- One of three upright fingers that close round a tube's screw cap and lift it.
- Cap: 40 mm across, 22 mm high, flat rim beneath. Neighbouring caps stand 45 mm away, centre to centre.
- Each finger hangs from a crank 7 mm thick with a 4 mm hole. The crank swings the finger's axis between the cap and at most 23.5 mm from the tube's axis.
- The crank must stay at least 30 mm above the cap's top, clear of clamps and covers.
- Loads: up to 25 N sideways at the cap's lower rim; a third of 0.5 kg downward.
- The tube must not depend on friction to stay up.
- Solvent splashes; no coating that could flake into samples.
- 75 a year.

To lift without friction, the finger needs a foot that passes under the rim. Fully open, its axis is only 3.5 mm outside the cap, and foot and shank must fit into that. A shank of 3 mm with a 4.5 mm foot reaches 0.75 mm under the rim and enters with 1.25 mm to spare; a 6 mm shank with the same ledge would strike the cap.

So only the part beside the cap is slim. Above it the pin steps up to 4.5 and then 6 mm, over 58 mm in all, which keeps the crank 34 mm above the cap.

At the slim part's upper end, 25 N × 24 mm gives about 230 MPa. Soft stainless would be near yield, so I take 420 bar that comes quenched and tempered, and turn it in short stages close to the collet. A 4.025 mm spigot, 6.8 mm long, is pressed into the crank.

The model, in build123d:

```python
"""Finger."""

import math
from build123d import *

CRANK_T = 7
FINGER_STEPS = [(6, 19), (4.5, 31), (3, 58)]  # diameter, and how far down it reaches
FINGER_FOOT, FINGER_SPIGOT, FINGER_PRESS = (4.5, 1.2), 4, 0.025  # the foot reaches under a cap's rim; the spigot is H7/s6, with retaining compound
RIGHT = (1, 0, 0)
FRONT = (0, -1, 0)
UP = (0, 0, 1)


def rounded_path(points, closed):
    """The lines and arcs through corners, each a point and its radius."""
    runs = []
    for k, (corner, radius) in enumerate(points):
        if radius and (closed or 0 < k < len(points) - 1):
            back, on = ((points[j % len(points)][0] - corner).normalized() for j in (k - 1, k + 1))
            half = math.radians(back.get_angle(on)) / 2
            reach = radius / math.tan(half)
            runs.append((corner + back * reach, corner + (back + on).normalized() * (radius / math.sin(half) - radius), corner + on * reach))
        else:
            runs.append((corner,))
    edges = []
    for run, following in zip(runs, runs[1:] + runs[:1] if closed else runs[1:]):
        if len(run) == 3:
            edges.append(Edge.make_three_point_arc(*run))
        if (following[0] - run[-1]).length > 1e-5:
            edges.append(Edge.make_line(run[-1], following[0]))
    return Wire(edges)


def profile(plane, corners):
    """A sketch through corners (u, v), or (u, v, radius) where they are rounded."""
    with BuildSketch(plane) as sketch:
        add(Face(rounded_path([(Vector(c[0], c[1]), c[2] if len(c) > 2 else 0) for c in corners], True)))
    return sketch.sketch


def turned(corners, mode=Mode.ADD, at=(0, 0)):
    """Revolves a half section (radius, z) about an upright axis."""
    revolve(profile(Plane(origin=(*at, 0), x_dir=RIGHT, z_dir=FRONT), corners), Axis((*at, 0), UP), mode=mode)


(d0, z0), (d1, z1), (d2, z2) = [(d / 2, -z) for d, z in FINGER_STEPS]
foot, toe, spigot = FINGER_FOOT[0] / 2, z2 + FINGER_FOOT[1], (FINGER_SPIGOT + FINGER_PRESS) / 2
with BuildPart() as finger:
    turned([(0, z2), (foot - 0.4, z2), (foot, z2 + 0.4), (foot, toe), (d2, toe), (d2, z1 - 1), (d1, z1), (d1, z0 - 1), (d0, z0), (d0, 0), (spigot, 0), (spigot, CRANK_T - 0.6), (spigot - 0.3, CRANK_T - 0.2), (0, CRANK_T - 0.2)])

result = finger.part
```
